To turn its head 45 degrees each way, a robot has a hollow neck shaft driven from below, and this wheel sits on the shaft's lower end. Heights count down from the lower face of the neck's bearing (30 x 42 x 7), whose inner ring this wheel must meet without touching the outer one. The shaft is 30 mm across, with two sunk flats 8 wide and 1 deep, a quarter turn apart, 21 down. A steel pinion of 30 teeth, module 1, stands 49 mm from the axis and covers 4.5 to 15.5 down; its servo's clutch slips at 5 N m. Opposite the pinion a fixed 6 mm dowel, at a radius of 29, ends 7.5 down, and must stop the head before 50 degrees. With the head straight, one flat faces this dowel, and the other lies a quarter turn on, anticlockwise from above. Someone twisting the head loads that stop with 12 N m. The need is 150 a year.

At 49 mm between centres, 30 teeth call for 68 here. The clutch limits the tooth force to 5 / 0.015 = 333 N; on a 7 mm face that is about 110 MPa at the root. Aluminium 7075-T6 carries it and keeps the wheel light. It is turned, bored and hobbed.

A nose 34 across and 8 long bears on the bearing's inner ring only, and sets the teeth from 8 to 15 down, inside the pinion's width and 0.5 below the dowel's end. Below the teeth a 46 mm hub runs on to 26. Two M5 set screws pass through its 8 mm wall onto the flats; as the flats are sunk, their ends also keep the shaft from being pulled out.

The stops are two 6 mm pins pressed into reamed holes at a radius of 27, at 60 degrees to each side of the dowel. Pin and dowel meet 11.6 degrees early, so the head stops at 48. The twist puts 12 / 0.027 = 440 N on a pin.

The part in CadQuery (millimetres):

```python
"""Neck gear."""

import math
import cadquery as cq

LEAD_IN = 0.5
MODULE = 1
GEAR_TEETH = 68
BACKLASH = 0.08
GEAR_NOSE = 8
GEAR_W = 7
GEAR_L = 26
SET_Z = -21
SET_ANGLES = (180, 270)
STOP_SEAT = 5.98
STOP_R = 27
NECK_PINS = (120, 240)
NECK_BEARING = (30, 42, 7)


def tan(degrees):
    return math.tan(math.radians(degrees))


def polar(radius, degrees):
    return radius * math.cos(math.radians(degrees)), radius * math.sin(math.radians(degrees))


def spur_teeth(teeth):
    """Involute teeth of 20 degrees, the first on +x."""
    pitch_r = MODULE * teeth / 2
    base_r, root_r, tip_r = pitch_r * math.cos(math.radians(20)), pitch_r - 1.25 * MODULE, pitch_r + MODULE

    def half_angle(r):
        roll = math.acos(min(base_r / r, 1))
        return math.degrees((math.pi * MODULE - BACKLASH) / 4 / pitch_r + tan(20) - math.radians(20) - math.tan(roll) + roll)

    step = 360 / teeth
    outline = cq.Workplane("XY").moveTo(*polar(root_r, -half_angle(root_r)))
    for k in range(teeth):
        rise, fall = ([polar(r, k * step + side * half_angle(r)) for r in (root_r, pitch_r, tip_r)] for side in (-1, 1))
        outline = (
            outline.threePointArc(rise[1], rise[2])
            .lineTo(*fall[2])
            .threePointArc(fall[1], fall[0])
            .lineTo(*polar(root_r, (k + 1) * step - half_angle(root_r)))
        )
    return outline.close()


GEAR_HUB = 16  # over the bore

bore = NECK_BEARING[0]
pins = NECK_PINS
hub_r = (bore + GEAR_HUB) / 2

# The toothed rim, with its pin holes
wheel = (
    cq.Workplane("XY", origin=(0, 0, -GEAR_NOSE - GEAR_W))
    .circle(MODULE * (GEAR_TEETH + 2) / 2)
    .extrude(GEAR_W)
    .edges("%CIRCLE")
    .chamfer(LEAD_IN)
    .intersect(spur_teeth(GEAR_TEETH).extrude(-GEAR_L))
    .faces(">Z")
    .workplane(origin=(0, 0, 0))
    .pushPoints([polar(STOP_R, a) for a in pins])
    .hole(STOP_SEAT)
)

# The nose bears on the inner ring of the bearing.
wheel = (
    wheel.union(cq.Workplane("XY", origin=(0, 0, -GEAR_L)).circle(hub_r).extrude(GEAR_L - GEAR_NOSE - GEAR_W))
    .union(cq.Workplane("XY", origin=(0, 0, -GEAR_NOSE)).circle((bore + 4) / 2).extrude(GEAR_NOSE))
    .faces(">Z")
    .workplane(origin=(0, 0, 0))
    .hole(bore)
    .faces("<Z or >Z")
    .edges()
    .chamfer(LEAD_IN)
)

# Set screws
for angle in SET_ANGLES:
    seat = cq.Plane(origin=(*polar(hub_r, angle), SET_Z), xDir=(0, 0, 1), normal=(*polar(1, angle), 0))
    wheel = wheel.cut(cq.Workplane(seat).circle(5 / 2).extrude(-(GEAR_HUB / 2 + 2)))

result = wheel
```
